A dome camera watches the welding from under a gantry's beam and travels with the carriage that hangs on the beam's face. This part holds the camera. Count distances from the beam's face, outward positive. The carriage's back plate lies from 36 to 48 mm, and its lower edge, 10 mm below the beam's underside, has two M6 threads 60 mm apart at 42 mm. The camera's axis must be at -30 mm, under the beam. The camera is 104 mm across and 92 mm high, weighs 0.5 kg, and is held by two M5 screws 32 mm apart in line with the outward direction. Whatever sits above the camera has to pass under the beam. The carriage moves at 500 mm/s amid spatter. Thirty a year.

The camera hangs 66 mm inboard of the back plate, so a flat tongue is enough. A bent bracket would gain nothing in a 10 mm gap. The tongue goes under the back plate's edge, which leaves the whole gap for the heads of the M5 screws. These stand 5 mm high and clear the beam by 5 mm.

It is 6 mm aluminium, laser-cut, drilled and powder-coated. The camera's 5 N bends it by about 0.003 mm, so the picture stays steady when the carriage starts and stops.

The plate is 137 mm long and 110 mm wide with 10 mm corners. That covers the 104 mm camera with 3 mm to spare all round the dome and shields it from above. At the other end it reaches 4 mm past the back plate. Clearance holes of 6.6 and 5.5 mm take the two pairs of screws.

The part in OpenSCAD (millimetres):

```openscad
// Camera tongue.

$fn = 96;

CLEAR_5 = 5.5;
CLEAR_6 = 6.6;
PLATE = 12;
BLOCK_H = 36;
BACK_U = BLOCK_H + PLATE;
CAMERA_U = -30;
CAMERA_BOLTS = 32;

TONGUE_SCREWS = [for (v = [-30, 30]) [BLOCK_H + PLATE / 2, v]];
TONGUE_T = 6;

eps = 0.01;

// A rectangle with its corners rounded by r.
module oblong(x0, x1, y0, y1, r) {
    translate([x0 + r, y0 + r])
        offset(r = r)
            square([x1 - x0 - 2 * r, y1 - y0 - 2 * r]);
}

module through(spots, d, t = PLATE) {
    for (s = spots)
        translate([s[0], s[1], -eps])
            cylinder(d = d, h = t + 2 * eps);
}

function pair_at(spot) =
    [for (a = [-CAMERA_BOLTS / 2, CAMERA_BOLTS / 2]) [spot[0] + a, spot[1]]];

difference() {
    linear_extrude(TONGUE_T)
        oblong(CAMERA_U - 55, BACK_U + 4, -55, 55, 10);
    through(TONGUE_SCREWS, CLEAR_6, TONGUE_T);
    through(pair_at([CAMERA_U, 0]), CLEAR_5, TONGUE_T);
}
```
